Two panniers hang beside the pack of a walking exoskeleton, each on a peg. This part joins the pegs to the pack's two spine rails.

Positions are measured along x from the middle of the pack:
- Rails at x = ±52, each 6.5 thick. Each ends in an eye of 22 outside diameter, which can be bored to suit, and has an M4 set screw to lock what passes through.
- Pegs: each has an M8 stud 13 long and a 12 mm shoulder, which seats at x = ±112.5.
- Load: 100 N down at x = ±164.5. Jolts in walking may double it.
- It must slide in from the side after the rails are fitted.
- Dry, dusty surroundings; ten pieces a year.

The pannier's weight acts 112.5 mm outboard of the rail, so the bar bends most there: 100 N x 112.5 mm = 11,250 N mm. It must also pass straight through both eyes, so it has one diameter all along.

A 12 mm tube with a 2.5 wall matches the pegs' shoulders and has a section modulus of 150 mm³. That gives 75 MPa standing and 150 when a jolt doubles the load, well under the yield of 7075-T6, near 500. A solid bar would be only 13% stiffer in section for half as much weight again.

The 7 mm bore is close to the tapping size for M8, so both ends are threaded directly, 15 deep for the 13 mm studs. The bar is stock tube, sawn, faced square to 225 and tapped. The pegs' shoulders need square ends to seat on, or their studs would take the bending. It needs no cross holes, because the set screws bear on its outside.

The model, in CadQuery:

```python
"""Load bar. Joins the two pegs to the spine rails: 75 MPa with the payload.
It lies along z here, which is the brief's x, with z = 0 in the middle of the pack."""

import cadquery as cq

PEG_M = 8
LOAD_BAR_D = 12
LOAD_BAR_WALL = 2.5
LOAD_BAR_L = 225
LOAD_BAR_THREAD = 15

rod = (
    cq.Workplane("XY")
    .circle(LOAD_BAR_D / 2)
    .circle(LOAD_BAR_D / 2 - LOAD_BAR_WALL)
    .extrude(LOAD_BAR_L / 2, both=True)
)
for side in ("<Z", ">Z"):
    rod = rod.faces(side).workplane(origin=(0, 0, 0)).hole(PEG_M, LOAD_BAR_THREAD)

result = rod
```
